A transformer's core weighs 215 kg and hangs between two steel clamps. Three of these parts, one under each leg, tie the clamps together and carry the core.

Measure from the core's middle plane and from the clamps' flat undersides.

1. The undersides run from 67 to 147 mm out, front and rear, with an M10 hole 112 mm out in each.
2. The core rests through an insulating pad, 130 mm long, centred on the part's upper face.
3. The load is a third of the core's weight.
4. The cabinet floor is 51 mm below, and air must pass under the part.
5. Beside the outer legs, the frame stands 47 mm from the leg's axis.
6. It must also connect the two clamps electrically.

Quantity: 1,800 a year.

This is a short beam across a 224 mm span. Each part carries 215 / 3 = 72 kg, or about 700 N.

I choose a channel bent from 5 mm S235, 60 mm wide and 30 mm deep, with its flanges down. The flat back meets the clamps and the pad, and the M10 nuts sit between the flanges. At 294 mm long it covers both undersides in full.

The bending moment is 350 N × (112 - 32.5) mm = 27.8 N m. With a section modulus of about 2,140 mm³ the stress is 13 MPa. The depth leaves 21 mm for air above the floor, and the width leaves 17 mm to the frame.

The part is laser cut, bent and painted, but masked bare where it meets the clamps, so that it bonds them.

The model, in FreeCAD:

```python
"""Core foot. Joins the lower clamps under a leg and carries the core. Origin: the middle of the top face."""

import FreeCAD as App
import Part
from FreeCAD import Vector

PLATE_T = 5
STACK = 130
LINER_T = 2
CLAMP_FLANGE = 80
FLANGE_HOLE_OUT = 45
FOOT_W = 60
FOOT_H = 30
CLAMP_Y = STACK / 2 + LINER_T  # the back of the web, from the core's middle plane
MOUNT_Y = CLAMP_Y + FLANGE_HOLE_OUT
CLEARANCE = {6: 6.6, 8: 9, 10: 11, 12: 13.5}


def rounded_bar(width, height, length, top, radius):
    """A bar along y, centred on x and y, with its two long top edges rounded."""
    bar = Part.makeBox(width, length, height, Vector(-width / 2, -length / 2, top - height))
    edges = [
        e for e in bar.Edges
        if abs(e.CenterOfMass.y) < 1e-6 and abs(e.CenterOfMass.z - top) < 1e-6
    ]
    return bar.makeFillet(radius, edges)


length = 2 * (CLAMP_Y + CLAMP_FLANGE)

# A bent channel, flanges down, with an inside radius equal to its thickness
outside = rounded_bar(FOOT_W, FOOT_H, length, 0, 2 * PLATE_T)
inside = rounded_bar(FOOT_W - 2 * PLATE_T, FOOT_H - PLATE_T, length, -PLATE_T, PLATE_T)
foot = outside.cut(inside)

for y in (-MOUNT_Y, MOUNT_Y):
    foot = foot.cut(Part.makeCylinder(CLEARANCE[10] / 2, FOOT_H + 2, Vector(0, y, -FOOT_H - 1)))

result = foot.removeSplitter()
Part.show(result)
```
